- Ties the two thin side plates of a rover's body together beside the battery.
- Datum: the bar's own axis, midway between the plates.
- The plates' inner faces are at x = ±82. Each is 2 mm thick and has a Ø3.4 hole on the axis, for an M3 × 8 screw.
- Foam pads that clamp the battery push the plates apart with an estimated 150 N, shared by two bars.
- Room: electronics end 16 mm below the axis, and cables start about 14 mm above it.
- Inside a closed body. 6 a year.

A tie with 75 N in it needs almost no section: on 100 mm² that is under 1 MPa. The screw decides the size. Square bar of 10 mm leaves 3.5 mm of metal round an M3 thread and gives the plate a flat seat.

So it is stock 6061 bar, sawn to 164 mm and tapped in both ends; nothing else is machined. The threads are 7 mm deep. An M3 × 8 screw reaches 6 mm into them after the 2 mm plate, so it clamps before it bottoms.

Half the section is 5 mm, which stays 11 mm above the electronics.

The part in build123d (millimetres):

```python
"""Cross bar."""

from build123d import *

BODY_HALF = 84
SHEET = 2
BAR = 10
PITCH = {2: 0.4, 2.5: 0.45, 3: 0.5, 4: 0.7}
X = Vector(1, 0, 0)
Z = Vector(0, 0, 1)
DOWN = (Align.CENTER, Align.CENTER, Align.MAX)
CUT = Mode.SUBTRACT


def facing(point, normal=Z):
    """A place on a face, with z out of the metal."""
    return Location(Plane(point, z_dir=normal))


def drilled(places, d, depth, lead=0):
    with Locations(*places):
        Cylinder(d / 2, depth, align=DOWN, mode=CUT)
        if lead:
            Cone(d / 2, d / 2 + lead, lead, align=DOWN, mode=CUT)


def tapped(places, d, depth):
    """A blind thread, with the core hole two pitches deeper."""
    drilled(places, d, depth)
    drilled(places, d - PITCH[d], depth + 2 * PITCH[d])


half = BODY_HALF - SHEET
with BuildPart() as bar:
    Box(2 * half, BAR, BAR)
    tapped([facing((s * half, 0, 0), s * X) for s in (1, -1)], 3, 7)

result = bar.part
```
